The 9 kg lid of a bench centrifuge is built on a 3 mm steel plate, and two of these parts link that plate to the hinges and gas springs. Take the plate's top face and rear edge as datum. The hinge's 8 mm pin is 21 mm up and 16 mm behind; the spring's 6 mm pin is 17 mm below and 38 mm in front, reached through a slot in the plate, 14.3 × 4.3 mm. The spring pushes up with 200 N, and its fork has a 6 mm slot reaching 12 mm below the pin. The lid's centre of mass lies about 265 mm in front of the edge, and the lid turns 65°. The hinge's side is 2.5 mm from this part's mid-plane, and the lid's skin is 52 mm above the plate. 3,000 a year.

Both pins and the plate can be joined by one flat profile standing on edge, so I laser-cut it from 4 mm S355 and weld it to the plate. Four millimetres pass the plate's slot, enter the fork and leave 0.5 mm beside the hinge.

The arm also stiffens the thin plate. It runs 444 mm forward from the rear edge, well past the lid's centre of mass. Half the lid's weight, 44 N, bends it at the spring with 44 × 227 = 10 N m. There the arm is 30 mm high, and the stress is 10,000 / 600 = 17 MPa. Towards the front it tapers to 12 mm.

A tongue 14 mm wide drops through the slot to the spring's pin. Beside its 6.3 mm hole, 31 mm² remain, so 200 N gives 6.5 MPa with the lid shut. With the lid open at 65°, the spring pushes across the tongue with 200 × sin 65° = 181 N, 17 mm from the plate's top face. That bends its 14 × 4 mm root with 181 × 17 / 131 = 23.5 MPa, far below the steel's yield of 355 MPa. The corners of the rear end are rounded.

CAD program (CadQuery, mm):

```python
"""Hinge arm. The plate's top face is at z = 23 and its rear edge at y = 244; y points to the rear."""

import cadquery as cq

THIN = 3
PLATE = 4
LINER_TOP = 19
LID_PLATE_Y = (-294, 244)
TAPE_T = 1
LID_PLATE_TOP = LINER_TOP + TAPE_T + THIN
HINGE_AT = (260, 44)
SPRING_Y = 206
SPRING_TOP = 6


def outline(corners):
    """A polygon whose corners are (u, v) or (u, v, radius)."""
    points = [c[:2] for c in corners]
    shape = cq.Sketch().polygon([*points, points[0]])
    for u, v, radius in (c for c in corners if len(c) == 3):
        shape = shape.reset().vertices(cq.selectors.NearestToPointSelector((u, v, 0))).fillet(radius)
    return shape.reset()


(y, z), seat, tip = HINGE_AT, LID_PLATE_TOP, SPRING_TOP - 7
tongue = [(SPRING_Y - 7, seat), (SPRING_Y - 7, tip, 6), (SPRING_Y + 7, tip, 6), (SPRING_Y + 7, seat)]
profile = (
    outline([(-200, seat), *tongue, (LID_PLATE_Y[1], seat), (y + 8, z - 8, 6), (y + 8, z + 9, 7), (150, z + 9, 50), (-200, seat + 12, 4)])
    .push([HINGE_AT])
    .circle(8.3 / 2, mode="s")
    .reset()
    .push([(SPRING_Y, SPRING_TOP)])
    .circle(6.3 / 2, mode="s")
    .reset()
)
arm = cq.Workplane("YZ", origin=(-PLATE / 2, 0, 0)).placeSketch(profile).extrude(PLATE)

result = arm
```
